Two electric actuators lift the tools of a floor scrubber. Each end of an actuator hangs in a fork on a cross pin, and all four pins are alike. Sizes are from the pin's middle.

- The actuator's eye is 20 mm wide, bushed for a 10 mm pin, and stands in the middle.
- The fork's plates are 5 mm thick, with inner faces at ±30 mm and reamed 10 mm holes.
- At a blocked lift the actuator pulls with 900 N.
- The eye swings a few degrees on the pin; in each actuator's lower fork, upright slots 10.2 mm wide replace the holes, and the pin slides along them.
- It goes in from the side, must not work out, and can be removed for service.
- Up to 90 mm of length is free.
- Water and detergent reach it. 4,000 a year.

Bending settles the strength. Each plate takes 450 N, acting about 27.5 mm from the middle of its half of the eye. That makes 12.4 N m, or 128 MPa in a 9.95 mm pin. Stainless 303 carries this, doesn't rust in the wet and turns well.

The diameter is ground to 9.95 mm, so the pin slips through both reamed holes and gives the bushes a smooth face. A groove near each end, 8 mm in diameter and 1.05 mm wide, takes a standard snap-on clip. With a clip at both ends the pin needs no head, and it can go in from either side. The grooves start 35.3 mm from the middle, 0.3 mm outside the fork, where the bending has died out. The pin is 77.6 mm long, with 0.6 mm chamfers to find the holes.

The model, in CadQuery:

```python
"""Actuator pin."""

import cadquery as cq

SIDES = (-1, 1)
STEEL = 5
FORK = 30
PIN_D = 10
CLIP_GROOVE, CLIP_W = 8, 1.05  # DIN 6799 8
FORK_GRIP = FORK + STEEL + 0.3
PIN_TAIL = 3.5

grip = FORK_GRIP
tail = PIN_TAIL

pin = (
    cq.Workplane("XY")
    .circle(PIN_D / 2 - 0.025)
    .extrude(grip + tail, both=True)
    .faces("<Z or >Z")
    .chamfer(0.6)
)
for s in SIDES:
    ring = (
        cq.Workplane("XY", origin=(0, 0, s * grip))
        .circle(PIN_D)
        .circle(CLIP_GROOVE / 2)
        .extrude(s * CLIP_W)
    )
    pin = pin.cut(ring)

result = pin
```
